Design the piston that moves a pump's tilting plate. It slides ±10.4 mm; the datum is mid-travel, on its axis.

- Two iron sleeves guide it, bore 36 on the near side and 50 on the far side, both starting 36 mm from the datum. Between them is a 72 mm bore. Oil reaches 350 bar at either end.
- The plate's sliding block, 30 x 30 and 13 high, lies under the piston with its top 24 mm below the axis. It resists with up to 36 kN and shifts 0.7 mm crosswise.
- A return spring, 34 mm outside and 25.6 inside, sits in the near sleeve on a floor 116 mm from the datum. It works between 62.4 and 41.6 mm long.
- Stop screws end 89.4 mm from the datum at both sides.
- A 5 mm plunger points rearwards from the piston's middle. Its inner end is 5.5 mm behind the axis, with a 14.5 mm spring beneath. It always needs the near end's pressure.

1,200 a year.

Everything on this piston slides under pressure, so it is turned from 16MnCr5, case-hardened and ground to 35.97 and 49.97 mm. The 0.03 mm of play does the sealing.

- A 70 mm collar passes the 72 mm bore and reaches down over the block. Its 30 mm slot holds the block 11 mm deep, lets it shift crosswise, and keeps the piston from turning.
- The collar is 46 mm long and stops 2.6 mm short of the sleeves at each end of travel. That leaves 8 mm cheeks beside the slot; 36 kN bends them at about 360 MPa, which calls for the tough core.
- A 20 mm nose passes through the spring and meets the near stop. Overall length is 158 mm.
- The plunger's bore is reamed crosswise, 44 mm deep. A 3 mm drilling along the axis feeds it. When the nose rests on its stop the drilling's mouth is covered, so a cross hole 6 mm from the end keeps it open.

CAD program (build123d, mm):

```python
"""Stroking piston. The origin is its middle, on its axis; z points to the far sleeve, y down to the block and x rearwards."""

from collections import namedtuple
from math import copysign, radians, tan
from build123d import *

X = Vector(1, 0, 0)
Z = Vector(0, 0, 1)
EDGE, LEAD_IN = 0.5, 1.5  # chamfers: plain, and where a fit enters
PLAY = 0.03
ARM_TOP = 93
BLOCK_W = 30
BLOCK_H = 13
SERVO_X = 204
SERVO_Z = 130
SMALL_D = 36
LARGE_D = 50
COLLAR_D, COLLAR_L, ROD_END, SERVO_END, PLUNGER_D, PLUNGER_L = 70, 46, 64, 79, 5, 54
SHOE_FLOOR = 2
ROCKER_X = 271
HUB_R = 5.5
Coil = namedtuple("Coil", "wire outer coils free fitted")
PLUNGER_SPRING = Coil(0.5, 4.5, 10, 20, 14.5)
Drilling = namedtuple("Drilling", "at along d depth pitch thread seat reamed flat sink", defaults=(0, 0, None, False, False, 0))
DRILL_POINT = tan(radians(20)) / 2


def drill(holes):
    """Cuts the holes into the piece that is being built."""
    cutters = []
    for h in holes:
        plane, core = Plane(h.at, z_dir=h.along), h.d - h.pitch
        cutters += [Solid.make_cylinder(d / 2, depth, plane) for d, depth in ((core, h.depth), (h.d, h.thread), h.seat or (0, 0)) if depth]
        if not h.flat and core < 25:
            cutters.append(Solid.make_cone(core / 2, 0, core * DRILL_POINT, plane.offset(h.depth)))
        if h.sink:
            cutters.append(Solid.make_cone(h.sink / 2, 0, h.sink / 2, plane))
    add(cutters, mode=Mode.SUBTRACT)


def outline(points, plane=Plane.XZ):
    """A face through the points; a third number is the radius of the arc that ends there, positive if clockwise."""
    with BuildSketch(plane) as sketch:
        with BuildLine():
            for a, b in zip(points, points[1:] + points[:1]):
                RadiusArc(a[:2], b[:2], copysign(max(abs(b[2]), (Vector(b[:2]) - Vector(a[:2])).length / 2), b[2])) if len(b) > 2 else Line(a[:2], b)
        make_face()
    return sketch.sketch


def to_axis(profile, plane=Plane.XZ):
    """Half section from a turned profile to its axis."""
    return outline([(0, profile[0][1])] * (profile[0][0] > 0) + profile + [(0, profile[-1][1])] * (profile[-1][0] > 0), plane)


SMALL_R, LARGE_R = (SMALL_D - PLAY) / 2, (LARGE_D - PLAY) / 2
SERVO_SMALL = [(10 - EDGE, -SERVO_END), (10, EDGE - SERVO_END), (10, -ROD_END), (SMALL_R - EDGE, -ROD_END), (SMALL_R, LEAD_IN - ROD_END),
               (SMALL_R, -COLLAR_L / 2 - 1), (SMALL_R + 1, -COLLAR_L / 2, 1), (COLLAR_D / 2 - 1, -COLLAR_L / 2), (COLLAR_D / 2, 1 - COLLAR_L / 2)]
SERVO_LARGE = [(COLLAR_D / 2, COLLAR_L / 2 - 1), (COLLAR_D / 2 - 1, COLLAR_L / 2), (LARGE_R + 1, COLLAR_L / 2), (LARGE_R, COLLAR_L / 2 + 1, 1),
               (LARGE_R, SERVO_END - LEAD_IN), (LARGE_R - EDGE, SERVO_END)]
SLOT_FLOOR = SERVO_Z - ARM_TOP - BLOCK_H
PLUNGER_X = ROCKER_X - HUB_R - SHOE_FLOOR - PLUNGER_L
PLUNGER_BORE = Drilling((COLLAR_D / 2, 0, 0), -X, PLUNGER_D, SERVO_X + COLLAR_D / 2 - PLUNGER_X + PLUNGER_SPRING.fitted, reamed=True, flat=True)
SENSING_PORTS = [Drilling((0, 0, -SERVO_END), Z, 3, SERVO_END), Drilling((10, 0, 6 - SERVO_END), -X, 3, 10)]

with BuildPart() as piston:
    revolve(to_axis(SERVO_SMALL + SERVO_LARGE))
    with Locations((0, SLOT_FLOOR, 0)):
        Box(COLLAR_D, BLOCK_H, BLOCK_W, align=(Align.CENTER, Align.MIN, Align.CENTER), mode=Mode.SUBTRACT)
    drill([PLUNGER_BORE, *SENSING_PORTS])

result = piston.part
```
